A robot's head has six microphones, 4 across and 1.2 high, on a 66 mm board at a 56 mm circle from 30°, and each should hear only through its own 2 mm port in the crown above, not the speaker and motors inside the head. Taking the board's top as datum, the crown's inside lies 9.5 mm up over the four side microphones, falling outward 18° across and 5° along the head, and 9.9 up over the front and rear ones, falling 15.5°; between part and crown go foam washers 10 outside, 4 bore and 3 thick, to be squeezed by a quarter. It carries no load, and 200 a year are needed.

Six separate sound paths, with two differing slopes at their ends, would mean six small tubes to place by hand. Printed in PA12 they come as one piece, joined by a flat ring 2 thick that is glued to the board. At 200 a year that needs no tool, and nobody sees it, so it stays white.

Each tube is 11 across, a little more than the washer, and ends 2.25 mm under the crown, parallel to it. So a 3 mm washer is squeezed by 0.75 in the middle and, as the crown is domed, by up to about 0.9 at its rim, and seals all round. The tubes stand about half a millimetre inward of the microphones, because a washer laid square to the sloping crown comes inward too.

The bore is 2.5, slightly wider than the port, so a small misfit doesn't narrow the path. At its foot it opens to 4.6 by 1.6 deep, which clears the microphone and lets the ring lie flat on the board.

The part in CadQuery (millimetres):

```python
"""Microphone duct. Bonded on the array's board: six tubes that lead each microphone to its own port, and shut out the sound inside the helmet.
z = 0 is the top of the neck; the board's top, from which the brief measures, lies at z = 167.6."""

import math
import cadquery as cq

HEIGHT = 1176
ANKLE_Z = 56  # pitch axis above the floor
SHIN = 280
THIGH = 134  # hip yaw face to knee
HIP_YOKE = 82  # hip roll axis to hip yaw face
HIP_DROP = 20  # roll axis under the pitch axis
KNEE_Z = ANKLE_Z + SHIN
HIP_ROLL_Z = KNEE_Z + THIGH + HIP_YOKE
HIP_Z = HIP_ROLL_Z + HIP_DROP
WAIST_RISE = 68  # hip pitch axis to the waist's output face
WAIST_Z = HIP_Z + WAIST_RISE
NECK_FACE_RISE, NECK = 298, 54  # waist to neck yaw face, and on to the top of the neck
NECK_Z = WAIST_Z + NECK_FACE_RISE + NECK
sin, cos, tan = (lambda a, f=f: f(math.radians(a)) for f in (math.sin, math.cos, math.tan))


def ring_of(count, circle_d, start=0.0):
    return [(circle_d / 2 * cos(start + 360 * k / count), circle_d / 2 * sin(start + 360 * k / count)) for k in range(count)]


BRACKET_TOP = 160
MIC_BOARD, MIC_CIRCLE, MIC_PORT = BRACKET_TOP + 7.6, 56, 2  # top of the array's board; its microphones; their ports in the crown
MIC_SPOTS = ring_of(6, MIC_CIRCLE, 30)
MIC_SEAL, MIC_SQUEEZE = (4, 10, 3), 0.75  # a foam washer under each port: bore, outside, thickness; its squeeze in the middle
MIC_CROWN = {"side": (177.1, 18, 5), "middle": (177.5, 0, 15.5)}  # the inside of the crown over a microphone: height, and degrees by which it falls along x and along y


def mic_seats():
    """Where the foam washers lie on the duct, square to the crown."""
    places = []
    for x, y in MIC_SPOTS:
        z, across, along = MIC_CROWN["side" if abs(x) > 1 else "middle"]
        normal = cq.Vector(math.copysign(tan(across), x), math.copysign(tan(along), y), 1).normalized()
        origin = cq.Vector(x, y, z) - normal * (MIC_SEAL[2] - MIC_SQUEEZE)
        places.append(cq.Plane(origin, cq.Vector(0, 1, 0).cross(normal), normal))
    return places


board = cq.Workplane("XY", origin=(0, 0, MIC_BOARD))
part = board.circle(MIC_CIRCLE / 2 + 2).circle(MIC_CIRCLE / 2 - 3).extrude(2)

for (x, y), seat in zip(MIC_SPOTS, mic_seats()):
    tube = (
        cq.Workplane("XY", origin=(0.98 * x, 0.98 * y, MIC_BOARD))
        .circle((MIC_SEAL[1] + 1) / 2)
        .extrude(HEIGHT - NECK_Z - MIC_BOARD)
        .cut(cq.Workplane(seat).circle(30).extrude(30))
    )
    part = part.union(tube)

ports = board.pushPoints(MIC_SPOTS).circle((MIC_PORT + 0.5) / 2).extrude(30)
recesses = board.pushPoints(MIC_SPOTS).circle(4.6 / 2).extrude(1.6)

result = part.cut(ports).cut(recesses)
```
